A field robot's laser scanner is held out from the axle by an upright tower, and this part stiffens the tower's 4 mm laminate plate on the side toward the scanner. Heights count from the axle. The plate is 96 mm wide and runs from 34 below to 156 above, with 3.4 mm holes 10 mm either side of the middle at heights 2 and 55, and 38 mm either side at 140. Through the four lower holes M3 screws clamp the scanner's bracket over 36 x 20 mm spacers. A foot behind the plate supports it up to height 30. A 10 mm cable loom crosses the top edge at the middle. A clod lifts the scanner's guard with 70 N, 78 mm out from this part. Soil and wet leaves reach it; two are used a year.

The clod's 70 N at 78 mm is 5.5 N m, which the screw rows, 53 mm apart, take as 103 N. Above the foot that bends the tower by 103 x 25 = 2,600 N mm. A back 10 mm thick bears this alone at under 3 MPa, so printed PETG is enough.

It follows the plate's outline, with the lower corners cut off and a 5 mm deep saddle in the top edge for the loom.

Solid, it would be a slow print. Five pockets leave a 2.4 mm skin and keep full thickness at the edges and in a 44 mm wide middle strip up to height 80, where screws and spacers bear. It prints flat with the pockets upward, so nothing overhangs and the layers lie along the bending.

The clamp screws pass 3.6 mm holes. At the top, two 2.3 mm holes take tapping screws from the plate's side, which hold plate and back together.

The model, in build123d:

```python
"""Tower back, drawn lying flat: X runs across, Y is the height from the axle, and Z runs from the laminate plate toward the scanner."""

from build123d import *

CLEAR = {2.5: 2.9, 3: 3.4, 4: 4.5, 5: 5.5, 6: 6.6}
TOWER_W = 96
TOWER_Z = (-34, 156)
BACK_T = 10
TOWER_SCREWS_Z, TOWER_SCREW_Y, TOWER_TOP_SCREWS = (2, 55), 10, [(-38, 140), (38, 140)]
X, Y, Z = Vector(1, 0, 0), Vector(0, 1, 0), Vector(0, 0, 1)
CUT = Mode.SUBTRACT
STANDING = (Align.CENTER, Align.CENTER, Align.MIN)


def facing(at, along, x_dir=None):
    """The place whose z axis runs from at in the direction along."""
    along = Vector(along).normalized()
    return Plane(at, x_dir or (Y if abs(along.X) > 0.9 else X - along * along.X), along).location


def outline(points, plane=Plane.XY, radius=0):
    """A closed sketch through (u, v) or (u, v, corner radius)."""
    with BuildSketch(plane) as sketch:
        with BuildLine():
            Polyline(*[p[:2] for p in points], close=True)
        make_face()
        for u, v, r in [(*p, radius)[:3] for p in points]:
            if r:
                fillet(sketch.vertices().sort_by_distance((u, v, 0))[0], r)
    return sketch.sketch


def prism(points, plane, start, end, radius=0, mode=Mode.ADD):
    extrude(outline(points, plane.offset(start), radius), end - start, dir=plane.z_dir, mode=mode)


def block(x, y, z, radius=0, mode=Mode.ADD):
    prism([(x[0], y[0]), (x[1], y[0]), (x[1], y[1]), (x[0], y[1])], Plane.XY, *sorted(z), radius, mode)


def boss(at, along, d, length, mode=Mode.ADD):
    with Locations(facing(at, along)):
        Cylinder(d / 2, length, align=STANDING, mode=mode)


def hole(at, along, d, depth):
    boss(at, along, d, depth, CUT)


TOWER_SCREWS = [(s * TOWER_SCREW_Y, z) for z in TOWER_SCREWS_Z for s in (-1, 1)]


def tower_outline():
    (low, high), w = TOWER_Z, TOWER_W / 2
    half = [(w - 12, low, 4), (w, low + 16, 6), (w, high, 2), (14, high, 2), (9, high - 5, 4)]  # with a saddle for the loom
    return half + [(-y, z, r) for y, z, r in reversed(half)]


with BuildPart() as back:
    prism(tower_outline(), Plane.XY, 0, BACK_T)
    for s in (-1, 1):
        for span in ((-8, 50), (58, 126)):
            block((s * 22, s * 42), span, (2.4, BACK_T), 4, CUT)
    block((-16, 16), (80, 142), (2.4, BACK_T), 4, CUT)
    for y, z in TOWER_SCREWS:
        hole((y, z, 0), Z, CLEAR[3] + 0.2, BACK_T)
    for y, z in TOWER_TOP_SCREWS:
        hole((y, z, 0), Z, 2.3, BACK_T)

result = back.part
```
